The roof closes the top of a pump robot's welded steel hood. It meets side, nose and tail panels along fixed edges. Inner-face corners are given as half width, distance behind the machine's middle, and depth below the top, in mm:

- Top: 466/−333/0, 574/−45/0, 574/732/0, then 396/732/0 and 396/985/0.
- Front slope's lower edge: 348/−948/285.
- Rear face's lower edge: 396/937/178.

The front slope needs a service opening of at least 500 × 250 mm. Its lid has six M6 screws, in rows 40 and 362 mm up the slope, at the centre and 298 mm to either side. A beacon stands on one M8 screw at 349/871, on the machine's left only. Hot cooler air leaves through the rear face: at least 0.035 m² open, with no gap over 16 mm. Two 30 mm tubes brace the top from below. Rain and knocks are normal. 50 a year.

Top, front slope and rear face share straight edges, so I fold all three from one sheet of 2 mm S235. That saves two long welds on the surface that takes the rain. The front folds down by 25° and the rear by 105°.

Two millimetres welds cleanly to the neighbouring panels, and the tubes below keep the wide top from drumming.

The service opening is 550 × 280 mm with corners of 20 mm. Round it lie six 8.7 mm holes for pressed-in M6 nuts, because the sheet is too thin to tap.

The rear face has eight staggered rows of slots, 55 × 14 mm, 60 in all. Each opens 728 mm², together 0.044 m². Staggering ties each 7.4 mm strip between two rows to a web every 43 mm, by turns above and below.

All openings are cut by laser in the flat, so the part needs no press tool. It is powder coated with the finished hood.

The part in CadQuery (millimetres):

```python
"""Roof, drawn where it sits on the machine: x to the machine's left, y rearward from its middle, z up from the floor.

The top's inner face lies at z = 1393. The rear face runs 4 past its lower edge, for the weld to the tail panel.
"""

import math
import cadquery as cq

X, Y, Z = cq.Vector(1, 0, 0), cq.Vector(0, 1, 0), cq.Vector(0, 0, 1)
CLEAR = {8: 9}
CLINCH = {6: (8.7, 11, 4)}  # hole, body, height
SKIN = 2
HALF_W = 742
NOSE_Y = -948
TAIL_Y = 1016
FLANK_FRONT = 175
WAIST_Z = 1229
ROOF_Z = 1393
NOSE_X = 522
NOSE_SIDE_Z = 915
NOSE_TOP_X = 348
NOSE_TOP_Z = 1108
ROOF_X, ROOF_FRONT_X, ROOF_FRONT_Y, ROOF_REAR_Y, BROW_TIP_Y, BROW_LOW_Y = 574, 466, -333, 732, -858, 120
TAIL_TOP_Z = 1147
SPOILER_X = 396
SPOILER_TOP_Y = 985
SPOILER_FOOT_Y = 937
SLOT_L, SLOT_W, SLOT_STEP, SLOT_ROW = 55, 14, 43, 21.4
SPOILER_SLOTS = [(-6, 6), (-7, 7)] * 4
SPOILER_FIRST = (0, 163)
LID_SCREWS, LID_WINDOW = [(0, 40), (298, 40), (0, 362), (298, 362)], (0, 201, 550, 280)
BEACON_AT = (349, 871)


def facing(origin, x_dir, y_dir):
    return cq.Plane(origin, x_dir, cq.Vector(x_dir).cross(cq.Vector(y_dir)))


def meet(*planes):
    """The point that three planes share."""
    a, b, c = (p.zDir for p in planes)
    parts = [n * p.zDir.dot(p.origin) for p, n in zip(planes, (b.cross(c), c.cross(a), a.cross(b)))]
    return sum(parts, cq.Vector()) * (1 / a.dot(b.cross(c)))


def mirrored(half):
    """A whole outline or hole pattern from its half at x >= 0."""
    return [*half, *((-x, y) for x, y in reversed(half) if x)]


def slot_field(first, rows):
    return [(first[0] + SLOT_STEP * k, first[1] - SLOT_ROW * j) for j, (a, b) in enumerate(rows) for k in range(a, b + 1, 2)]


def bend(y, half_width, angle, way):
    """The bend, of inner radius SKIN, that folds the roof down from its edge at y. Way is 1 at the front, -1 at the rear."""
    return (
        cq.Workplane("XZ", origin=(0, y, ROOF_Z))
        .center(0, SKIN / 2)
        .rect(2 * half_width, SKIN)
        .revolve(math.degrees(angle), (0, -1.5 * SKIN), (way, -1.5 * SKIN))
    )


WING = facing((HALF_W, FLANK_FRONT, 0), (HALF_W - NOSE_X, FLANK_FRONT - NOSE_Y, 0), Z)
SHOULDER = facing((HALF_W, 0, WAIST_Z), Y, (ROOF_X - HALF_W, 0, ROOF_Z - WAIST_Z))
ROOF = facing((0, 0, ROOF_Z), X, Y)
BONNET = facing((0, NOSE_Y, NOSE_TOP_Z), X, (0, ROOF_FRONT_Y - NOSE_Y, ROOF_Z - NOSE_TOP_Z))
BACK = facing((0, TAIL_Y, TAIL_TOP_Z), -X, (0, ROOF_REAR_Y - TAIL_Y, ROOF_Z - TAIL_TOP_Z))
ROOF_FRONT = cq.Vector(ROOF_FRONT_X, ROOF_FRONT_Y, ROOF_Z)
NOSE_TOP, NOSE_SIDE = cq.Vector(NOSE_TOP_X, NOSE_Y, NOSE_TOP_Z), cq.Vector(NOSE_X, NOSE_Y, NOSE_SIDE_Z)
BROW_LOW = meet(WING, SHOULDER, facing((0, BROW_LOW_Y, 0), Z, X))
BROW_TIP = meet(WING, facing(NOSE_SIDE, NOSE_TOP - NOSE_SIDE, ROOF_FRONT - NOSE_SIDE), facing((0, BROW_TIP_Y, 0), Z, X))
BROW = facing(BROW_LOW, BROW_LOW - BROW_TIP, ROOF_FRONT - BROW_LOW)
BROW_TOP = meet(BROW, SHOULDER, ROOF)
SPOILER_FOOT = meet(BACK, facing((0, SPOILER_FOOT_Y, 0), Z, X), facing((0, 0, 0), Y, Z))
SPOILER_RISE = cq.Vector(0, SPOILER_TOP_Y, ROOF_Z) - SPOILER_FOOT
SPOILER = facing(SPOILER_FOOT, -X, SPOILER_RISE)

# The flats stop short of the sharp edges by the setback of each bend.
front_angle = math.atan2(ROOF_Z - NOSE_TOP_Z, ROOF_FRONT_Y - NOSE_Y)
rear_angle = math.atan2(SPOILER_RISE.z, -SPOILER_RISE.y)
front_setback = SKIN * math.tan(front_angle / 2)
rear_setback = SKIN * math.tan(rear_angle / 2)
front_y = ROOF_FRONT_Y + front_setback
rear_y = SPOILER_TOP_Y - rear_setback
front_x = ROOF_FRONT_X + (BROW_TOP.x - ROOF_FRONT_X) * front_setback / (BROW_TOP.y - ROOF_FRONT_Y)
bonnet_l = math.hypot(ROOF_FRONT_Y - NOSE_Y, ROOF_Z - NOSE_TOP_Z)
bonnet_x = ROOF_FRONT_X - (ROOF_FRONT_X - NOSE_TOP_X) * front_setback / bonnet_l
spoiler_top = SPOILER_RISE.Length - rear_setback

roof = [
    (front_x, front_y),
    (BROW_TOP.x, BROW_TOP.y),
    (ROOF_X, ROOF_REAR_Y),
    (SPOILER_X, ROOF_REAR_Y),
    (SPOILER_X, rear_y),
]
bonnet = [(NOSE_TOP_X, 0), (bonnet_x, bonnet_l - front_setback)]
spoiler = [(SPOILER_X, -2 * SKIN), (SPOILER_X, spoiler_top)]

panel = cq.Workplane(ROOF).polyline(mirrored(roof)).close().extrude(SKIN)
panel = panel.union(bend(front_y, bonnet_x, front_angle, 1), tol=1e-4)
panel = panel.union(cq.Workplane(BONNET).polyline(mirrored(bonnet)).close().extrude(SKIN), tol=1e-4)
panel = panel.union(bend(rear_y, SPOILER_X, rear_angle, -1), tol=1e-4)
panel = panel.union(cq.Workplane(SPOILER).polyline(mirrored(spoiler)).close().extrude(SKIN), tol=1e-4)

x, y, w, h = LID_WINDOW
lid_window = (
    cq.Workplane(BONNET)
    .pushPoints([(x, y)])
    .placeSketch(cq.Sketch().rect(w, h).vertices().fillet(20))
    .extrude(2 * SKIN, both=True)
)
lid_screws = (
    cq.Workplane(BONNET)
    .pushPoints(mirrored(LID_SCREWS))
    .circle(CLINCH[6][0] / 2)
    .extrude(2 * SKIN, both=True)
)
slots = (
    cq.Workplane(SPOILER)
    .pushPoints(slot_field(SPOILER_FIRST, SPOILER_SLOTS))
    .slot2D(SLOT_L, SLOT_W)
    .extrude(2 * SKIN, both=True)
)
beacon = cq.Workplane(ROOF).pushPoints([BEACON_AT]).circle(CLEAR[8] / 2).extrude(2 * SKIN, both=True)

result = panel.cut(lid_window).cut(lid_screws).cut(slots).cut(beacon)
```
